We need the piece that closes the back of a drone's body and holds its tail boom. Axes in mm: y forward, z up, x 0 on the centreline.

The body ends at y −202 in a bulkhead 108 wide, from z −86 to 24. It has M3 screws coming from the front at x ±36, z −2 and −66, and a 24.4 hole, 2 deep, at z −36. The boom is a carbon tube, 20 outside, on the axis z −36, with its front end at y −204. A vertical M4 screw with a lock nut crosses it at y −260; a block inside the tube takes the squeeze.

The tail pushes up or down with 25 N at y −750. Two 2 mm leads run from the tube into the body, and the body's cooling air must get out here. The outside should fair down to the tube by about y −280. Build rate: 100 a year.

The tail's 25 N acts 548 mm behind the joint, which makes 13.7 N·m. Over the 64 mm between upper and lower screws that is about 107 N a screw, so each gets a threaded insert in a 9 mm boss.

The tube sits in a 20.3 mm socket, 74 mm long, against a shoulder bored 17 mm for the leads. Taking two thirds of that length as the lever, the socket's walls see about 260 N at each end. Four diagonal webs, 1.2 mm thick, tie it to the 1.4 mm skin. The socket's front end stands out 2 mm as a 24 mm pilot, so the bulkhead's hole centres the boom.

A counterbore and a hexagonal trap set the M4 screw's grip at 28 mm and hold the nut. Air leaves through 5 mm slots under the rim and in both cheeks. Webs and socket inside a closed cone suit sintered PA12.

The part in CadQuery (millimetres):

```python
"""Rear cone."""

import math
import cadquery as cq

INSERT_D, INSERT_L = 4, 4  # brass inserts M3
CLEAR_M4 = 4.3
POD_REAR = -202
CONE = ((-278, 13, -49, -23, -36, 2, 2), (-252, 31, -63, -4, -35, 2.4, 2.6), (-226, 46, -77, 13, -34, 3, 3.5),
        (POD_REAR, 54, -86, 24, -33, 3.5, 4.5))
WALL = 1.4
FRAME_T = 2
CONE_BOLTS = [(x, z) for x in (-36, 36) for z in (-66, -2)]
BOOM_D = 20
TAIL_Z = -36
TAIL_BOOM = (-790, -204)
TAIL_SCREW_Y = -260
TAIL_GRIP = 28
Z = cq.Vector(0, 0, 1)


def row_at(rows, y):
    """The row at y, on curves that pass through the given rows and never overshoot them."""
    rates = [[(v - u) / (b[0] - a[0]) for u, v in zip(a, b)] for a, b in zip(rows, rows[1:])]
    slopes = [rates[0], *([2 * p * q / (p + q) if p * q > 0 else 0 for p, q in zip(a, b)] for a, b in zip(rates, rates[1:])), rates[-1]]
    k = min(max(sum(r[0] <= y for r in rows) - 1, 0), len(rows) - 2)
    h = rows[k + 1][0] - rows[k][0]
    t = (y - rows[k][0]) / h
    return [(1 + 2 * t) * (1 - t) ** 2 * a + t * (1 - t) ** 2 * h * p + t * t * (3 - 2 * t) * b + t * t * (t - 1) * h * q
            for a, b, p, q in zip(rows[k], rows[k + 1], slopes[k], slopes[k + 1])]


def pod_section(y, inset, rows):
    row, ahead = row_at(rows, y), row_at(rows, y + 1)
    half, belly, back = (row[i] + way * inset * math.hypot(1, ahead[i] - row[i]) for i, way in ((1, -1), (2, 1), (3, -1)))
    edges = []
    for high, power in ((back - row[4], row[5]), (belly - row[4], row[6])):
        rays = [(math.cos(k * math.pi / 120), abs(math.sin(k * math.pi / 120))) for k in range(121)]
        fine = [cq.Vector(half * c / (r := (abs(c) ** power + s ** power) ** (1 / power)), y, row[4] + high * s / r) for c, s in rays]
        run = [0]
        for a, b in zip(fine, fine[1:]):
            run.append(run[-1] + (b - a).Length)
        points = [fine[0]]
        for k in range(1, 14):
            s = run[-1] * k / 14
            i = sum(length <= s for length in run) - 1
            points.append(fine[i] + (fine[i + 1] - fine[i]) * ((s - run[i]) / (run[i + 1] - run[i])))
        points.append(fine[-1])
        ways = [Z * math.copysign(run[-1] / 14, way * high) for way in (1, -1)]
        edges.append(cq.Edge.makeSpline(points, tangents=ways, parameters=list(range(15)), scale=False))
    return cq.Wire.assembleEdges(edges)


def pod(inset, rows, count):
    """The pod's body, or the room inset from it, which runs past both ends."""
    first, last = rows[0][0] - inset / 2, rows[-1][0] + inset / 2
    sections = [pod_section(first + (last - first) * k / (count - 1), inset, rows) for k in range(count)]
    return cq.Workplane(obj=cq.Solid.makeLoft(sections))


tip = CONE[0][0]

room = pod(WALL, CONE, 7).cut(cq.Workplane(origin=(0, tip + 2, -35)).box(60, 8, 70))
for turn in (45, 135):  # webs round the boom's socket
    web = (
        cq.Workplane(origin=(0, (tip + POD_REAR - 12) / 2, TAIL_Z))
        .box(160, POD_REAR - 12 - tip, 1.2)
        .rotate((0, 0, TAIL_Z), (0, 1, TAIL_Z), turn)
    )
    room = room.cut(web)
room = room.cut(cq.Workplane("XZ", origin=(0, POD_REAR + 2, 0)).pushPoints(CONE_BOLTS).circle(9 / 2).extrude(45))
room = room.cut(cq.Workplane("XY", origin=(0, TAIL_SCREW_Y, 0)).circle(11 / 2).extrude(-70))

cone = pod(0, CONE, 7).cut(room)

# socket; its end is the pilot in the rear bulkhead
socket = (
    cq.Workplane("XZ", origin=(0, POD_REAR + FRAME_T, TAIL_Z))
    .circle((BOOM_D + 4) / 2)
    .extrude(POD_REAR + FRAME_T - tip - 1)
)
cone = cone.union(socket)
cone = cone.cut(cq.Workplane("XZ", origin=(0, TAIL_BOOM[1], TAIL_Z)).circle((BOOM_D + 0.3) / 2).extrude(90))
cone = cone.cut(cq.Workplane("XZ", origin=(0, POD_REAR + 5, TAIL_Z)).circle((BOOM_D - 3) / 2).extrude(10))
lead_in = cq.Solid.makeCone(
    (BOOM_D + 0.3) / 2 + 0.8, (BOOM_D + 0.3) / 2 - 0.8, 1.6, cq.Vector(0, tip, TAIL_Z), cq.Vector(0, 1, 0)
)
cone = cone.cut(cq.Workplane(obj=lead_in))

cone = cone.cut(cq.Workplane("XY", origin=(0, TAIL_SCREW_Y, 0)).circle(CLEAR_M4 / 2).extrude(-70))
cone = cone.cut(cq.Workplane("XY", origin=(0, TAIL_SCREW_Y, TAIL_Z + TAIL_GRIP / 2)).circle(8 / 2).extrude(20))
nut_trap = (
    cq.Workplane("XY", origin=(0, TAIL_SCREW_Y, TAIL_Z - TAIL_GRIP / 2))
    .polygon(6, 2 * 3.65 / math.cos(math.pi / 6))
    .extrude(-20)
)
cone = cone.cut(nut_trap)

cone = cone.cut(
    cq.Workplane("XZ", origin=(0, POD_REAR, 0)).pushPoints(CONE_BOLTS).circle(INSERT_D / 2).extrude(INSERT_L + 2)
)

# cooling air leaves under the cone's rim
cone = cone.cut(cq.Workplane("XY", origin=(0, POD_REAR - 6.5, -100)).slot2D(58, 5).extrude(27))
for x in (42, -62):  # and at its cheeks
    cone = cone.cut(cq.Workplane("YZ", origin=(x, POD_REAR - 6.5, -49)).slot2D(24, 5, 90).extrude(20))

result = cone
```
